- Holds a guide rod along the side of a linear axis's beam; 800 a year.
- Datum: the beam's side face, on the centreline of its slot.
- Slot: 8 mm wide between lips 4.5 mm thick, at least 13 mm wide behind them, 12.5 mm deep. The lips' edges are rounded to 0.5 mm.
- Rod: 12 h6, hardened, 1,182 mm long, axis 9.25 mm out from the face. End plates stand 1,182 mm apart and must bear on the rod's ends.
- Rollers run on the rod's outer side and come within 13.5 mm of the face.
- A wiper cap also passes. Its notch is 24 mm wide at 8.5 mm from the face and narrows in straight lines to 8.4 mm at 14.6 mm.
- One roller presses the rod toward the beam with up to 600 N, and along the face, across the slot, with 500 N.
- The rod must be held over its whole length, in dry workshop dust.

The rod needs support everywhere, so the carrier is one constant section: extruded in 6063-T6, sawn to 1,181 mm and anodised. It is 1 mm shorter than the gap, which leaves the end plates to the rod.

No screws are used. The foot is split into two legs 1.8 mm thick, with 1 mm hooks behind the slot's lips. The rod, rolled in from outside, spreads the legs until they wedge. The section is drawn in that set state, with 0.08 mm of press left at the slot and at the rod. The die must not be cut to it, but to `carrier_section(True)`: there the legs lean 5° inward and the jaws 3.5° more, so the foot slides in with 0.6 mm of play, and the lips stand open to let the rod in. A forming roller then closes them over the rod.

The jaws end 11 mm from the face, 1.75 mm past the rod's axis. The mouth is then 11.4 mm wide, so a 12 mm rod cannot fall out, and the rollers pass with 2.5 mm to spare. At 20 mm wide, square outer corners would hit the wiper's notch; 3 mm bevels clear it by about 1 mm.

The part in build123d (millimetres):

```python
"""Rod carrier."""

import math
from build123d import *

GRID = 45
SLOT_W = 8
SLOT_LIP = 4.5
DIE_R = 0.5  # radius of the slot lips' edges, on which the hooks wedge
SPAN = 1182  # clear between the end plates
ROD_D = 12
LEG_Y = 53.5  # from the beam's middle to a roller's axis
ROLLER_REACH = 21.75  # from its axis to the rod's
ROD_Y = LEG_Y - ROLLER_REACH
CARRIER_L, CARRIER_W, CARRIER_H, CARRIER_BEVEL = SPAN - 1, 20, 11, 3
CARRIER_HOOK, CARRIER_FOOT, CARRIER_LEG, CARRIER_SLIT = 1, 10, 1.8, 6
PRESS = 0.08  # what stays, after spreading, of the rod in its seat and of the carrier's foot in the slot
LEG_LEAN, JAW_LEAN, LIP_OPEN = 5, 3.5, 0.25  # as extruded: legs and jaws lean inward (degrees), and the lips stand open (mm)


def polar(r, angle):
    return (r * math.cos(math.radians(angle)), r * math.sin(math.radians(angle)))


def leaned(points, pivot, angle):
    return [Vector(pivot) + (Vector(point) - Vector(pivot)).rotate(Axis.Z, angle) for point in points]


def carrier_section(extruded=False):
    """+x points away from the beam's face. The rod has spread its legs, whose hooks wedge behind the slot's lips; extruded=True gives the die's form, before that."""
    wide, neck, hook, seat, r = CARRIER_W / 2, (SLOT_W + PRESS) / 2, DIE_R / 2 - SLOT_LIP, ROD_Y - GRID / 2, (ROD_D - PRESS) / 2
    slit, bridge, lip = neck - CARRIER_LEG, CARRIER_LEG - CARRIER_FOOT, LIP_OPEN * extruded
    on_seat = lambda angle: Vector(0, seat) + Vector(polar(r, angle))
    low, high = -math.degrees(math.acos(CARRIER_SLIT / 2 / r)), 0 if extruded else math.degrees(math.asin((CARRIER_H - seat) / r))
    jaw = [(neck, 0), (wide, 0), (wide, CARRIER_H - CARRIER_BEVEL), (wide - CARRIER_BEVEL + lip, CARRIER_H), *[(r + lip, CARRIER_H)] * extruded, on_seat(high), on_seat(low / 2), on_seat(low), (slit, 0)]
    leg = [(neck + CARRIER_HOOK, hook - 2 * CARRIER_HOOK), (neck + CARRIER_HOOK, hook - CARRIER_HOOK), (neck, hook)]
    half = leaned([*leg, *leaned(jaw, (neck - CARRIER_LEG / 2, 0), JAW_LEAN * extruded), (slit, bridge + slit)], (slit, bridge), LEG_LEAN * extruded)
    *outside, top, middle, bottom, waist, root = [(q.Y, q.X) for q in half]
    with BuildSketch() as s:
        with BuildLine():
            Polyline((-CARRIER_FOOT, 0), (-CARRIER_FOOT, neck - CARRIER_HOOK), *outside, top)
            ThreePointArc(top, middle, bottom)
            Polyline(bottom, waist, root)
            TangentArc((bridge, 0), root, tangent=(0, 1))
            mirror(about=Plane.XZ)
        make_face()
    return s.sketch


with BuildPart() as p:
    extrude(Plane.YZ * carrier_section(), CARRIER_L / 2, both=True)

result = p.part
```
